Design the grip by which a server power supply is pulled from its bay: 100 N straight out, or 100 N down at its front end. Take x from the case's left face, y forward from its front and z from the grip's mid-height. On the left it fixes to a steel lug in the plane of the case wall, 1 mm thick, 8.4 high and 8.8 long, with a hole for a 3 x 10 mm countersunk screw at y 4.6; on the right a 3 mm screw comes forward through the 1 mm front panel at x 49.3, z -0.8. A fan blows out behind it at up to 65 °C, centred at x 24.4, and must stay mostly uncovered; a mains plug begins at x 54.9, and nothing may reach beyond y 35. Two fingers must fit, and the volume is 200,000 a year.

A flat loop lying across the fan gives a grip and blocks little air: it is only 5.2 mm thick. It spans x 1.5 to 53.7, clear of the plug, and reaches 30.5 mm forward, with 37 x 23 mm inside for the fingers.

I mould it in glass-filled nylon, parted at mid-height. The band is 7.5 mm wide, with 1.3 mm pockets in both faces and 1.2 mm ribs, which leave 1.2 mm rims and a 2.6 mm web in place of a solid 5.2 mm. That curbs sinking in the band, but the roots are solid round their screws, up to 6.6 mm thick, and may still sink. Leaning on it with 100 N puts 50 x 16.5 / 13 = 64 MPa in each leg. That needs the glass filling, and a test in warm air.

On the left a pad fits round the steel lug with 0.2 mm of play above and below, so one screw is enough and the grip can't turn. But a 10 mm screw would come out 0.4 mm beyond its boss, where the fingers go. So I ask the case's designer to fit one 8 mm long, which still has 7 mm in the nylon; its hole stops at x 8.5 and leaves 1.1 mm of nylon towards the fingers. On the right a foot reaches 9.2 mm down the panel and takes the downward load as a push below the screw. Slides core the 2.5 mm screw holes.

CAD program (CadQuery, mm):

```python
"""Handle. Parted at z = 0. Forward is -y here, so the brief's y 4.6 is -4.6."""

import cadquery as cq

W = 86.4
T = 1.0
MID = 19.2  # the grip's mid-height above the case's underside, from which BOSS_Z is measured too
HANDLE_X, HANDLE_W, HANDLE_OUT, HANDLE_R, HANDLE_BAND, HANDLE_T = 27.6, 52.2, 30.5, 17, 7.5, 5.2
HANDLE_RIM, HANDLE_RIB, HANDLE_POCKET, HANDLE_PILOT, ROOT_L = 1.2, 1.2, 1.3, 2.5, 9.2
LUG_Y, LUG_H, LUG_PLAY, PAD_H, FOOT_L, FOOT_H = -4.6, 8.4, 0.2, 11.6, 3, 9.2
BOSS_X, BOSS_Z = 49.3, 18.4  # screw in the right root
LUG_SCREW = 8  # length of the left screw, from the lug's outer face at x = 0

x0, x1, corner_y = HANDLE_X - HANDLE_W / 2, HANDLE_X + HANDLE_W / 2, HANDLE_R - HANDLE_OUT
reach, middle = HANDLE_W / 2 - HANDLE_R, HANDLE_R - HANDLE_BAND / 2


def handle_band(inset):
    outer, inner = HANDLE_R - inset, HANDLE_R - HANDLE_BAND + inset
    left, right = HANDLE_X - reach, HANDLE_X + reach
    return (
        cq.Workplane("XY")
        .moveTo(left - outer, 0)
        .lineTo(left - outer, corner_y)
        .tangentArcPoint((left, corner_y - outer), relative=False)
        .lineTo(right, corner_y - outer)
        .tangentArcPoint((right + outer, corner_y), relative=False)
        .lineTo(right + outer, 0)
        .lineTo(right + inner, 0)
        .lineTo(right + inner, corner_y)
        .tangentArcPoint((right, corner_y - inner), relative=False)
        .lineTo(left, corner_y - inner)
        .tangentArcPoint((left - inner, corner_y), relative=False)
        .lineTo(left - inner, 0)
        .close()
    )


pockets = (
    handle_band(HANDLE_RIM)
    .extrude(HANDLE_POCKET)
    .cut(cq.Workplane("XY").moveTo(x0, 0).rect(2 * HANDLE_R, 2 * (ROOT_L + HANDLE_RIM)).extrude(HANDLE_POCKET))
    .cut(cq.Workplane("XY").rect(2 * W, 2 * HANDLE_RIM).extrude(HANDLE_POCKET))
    .cut(cq.Workplane("XY").moveTo(HANDLE_X, corner_y - middle).rect(HANDLE_RIB, HANDLE_BAND).extrude(HANDLE_POCKET))
)
for side in (-1, 1):
    pockets = pockets.cut(
        cq.Workplane("XY", origin=(HANDLE_X + side * reach, corner_y, 0))
        .polarArray(middle, 270, side * 90, 3)
        .rect(HANDLE_BAND, HANDLE_RIB)
        .extrude(HANDLE_POCKET)
    )

handle = handle_band(0).extrude(HANDLE_T / 2, both=True, taper=1)
handle = handle.faces("<Z or >Z").edges().fillet(0.6)
for z in (HANDLE_T / 2 - HANDLE_POCKET, -HANDLE_T / 2):
    handle = handle.cut(pockets.translate((0, 0, z)))

# left: a pad round the wall's lug and a boss for its screw; right: a root for the other screw, and a foot on the panel
root, top = (x1 - HANDLE_BAND + 0.2, x1 - 0.2), (HANDLE_T - HANDLE_POCKET) / 2
for xa, xb, long, above, below in (
    (0.1, T + 2.6, ROOT_L, PAD_H / 2, PAD_H / 2),
    (T, x0 + HANDLE_BAND + 0.6, ROOT_L, 3.3, 3.3),
    (*root, ROOT_L + 1, top, MID - BOSS_Z + 3),
    (*root, FOOT_L, top, FOOT_H),
):
    for amount in (above, -below):
        handle = handle.union(
            cq.Workplane("XY")
            .moveTo((xa + xb) / 2, -long / 2)
            .rect(xb - xa, long)
            .extrude(amount, taper=0.6)
        )

handle = handle.cut(
    cq.Workplane("XY", origin=(0, -ROOT_L, 0))
    .box(T, ROOT_L, LUG_H + 2 * LUG_PLAY, centered=(False, False, True))
)  # its lips keep it from turning
handle = handle.cut(
    cq.Workplane("YZ", origin=(T, LUG_Y, 0)).circle(HANDLE_PILOT / 2).extrude(LUG_SCREW - T + 0.5)
)  # blind, to keep the screw's tip from the fingers
handle = handle.cut(
    cq.Workplane("XZ", origin=(BOSS_X, 0, BOSS_Z - MID)).circle(HANDLE_PILOT / 2).extrude(ROOT_L - 0.5)
)

result = handle
```
